Grit is sucked out of a cup from near its floor. We need the tube that reaches down to it.

Heights are from the inside of the cup's flat floor. The tube hangs on a hollow steel stem with a 6 mm bore and an M10 x 1 male thread, whose lower end is 120 mm up. A nut on the same thread has its underside at 132 mm, and the tube can tighten against it. The cup is twisted off downward past the tube, through a neck 81 mm wide, so the tube must stay near the centre line.

The grit is dry, up to 0.5 mm, and may be heaped right over the tube's foot. The foot must not close against the floor, yet should leave little behind. The gun is held in the hand, so grams count. There's hardly any load beyond knocks during refilling. 20,000 a year.

Stock tube does nearly all of this. I take 6063-T6 aluminium, 13 mm outside with a 2 mm wall, which weighs about 23 g. Its 9 mm bore is the tapping size for M10 x 1, so the top is tapped straight into it, 14 mm deep, with no boring first. About 12 mm of that engages the stem, and the end tightens against the nut.

The foot is sawn at 30 degrees. Its lowest point stands about 4 mm off the floor and its highest about 12 mm, so the mouth can't close against the floor, and it opens to the side as well as downward. What lies below the tip stays in the cup until the next filling. Dry grit also comes to rest in a slope round the foot, at 30 degrees or more, so the gun has to be shaken as the cup runs low to bring the rest to the tube.

The bore is wider than the stem's 6 mm, so the tube is not the tight spot for the grit. Work on each piece is one straight cut, one slanted cut and a tapped hole.

The part in CadQuery (millimetres):

```python
"""Pickup tube, upright as it hangs. Z = 0 is the outside of the cup's floor, 1 mm below the inside."""

import math

import cadquery as cq

M10 = (10, 1)
STEM_NUT_L = 8.4
TUBE_D, TUBE_WALL, TUBE_END, TUBE_MITRE, TUBE_TAPPED = 13, 2, 9, 30, 14
NUT_SEAT_Z = 141.5
TUBE_TOP = NUT_SEAT_Z - STEM_NUT_L

bore = TUBE_D / 2 - TUBE_WALL
tube = (
    cq.Workplane("XY")
    .circle(TUBE_D / 2)
    .circle(bore)
    .extrude(TUBE_TOP)
    .faces(">Z")
    .workplane(origin=(0, 0, TUBE_TOP))
    .hole(M10[0], TUBE_TAPPED)
)

# The mitred lower end
rise = TUBE_D * math.tan(math.radians(TUBE_MITRE))
mitre = (
    cq.Workplane("XZ")
    .polyline([
        (-TUBE_D, -TUBE_D),
        (TUBE_D, -TUBE_D),
        (TUBE_D, TUBE_END + rise),
        (-TUBE_D, TUBE_END - rise),
    ])
    .close()
    .extrude(TUBE_D, both=True)
)

result = tube.cut(mitre)
```
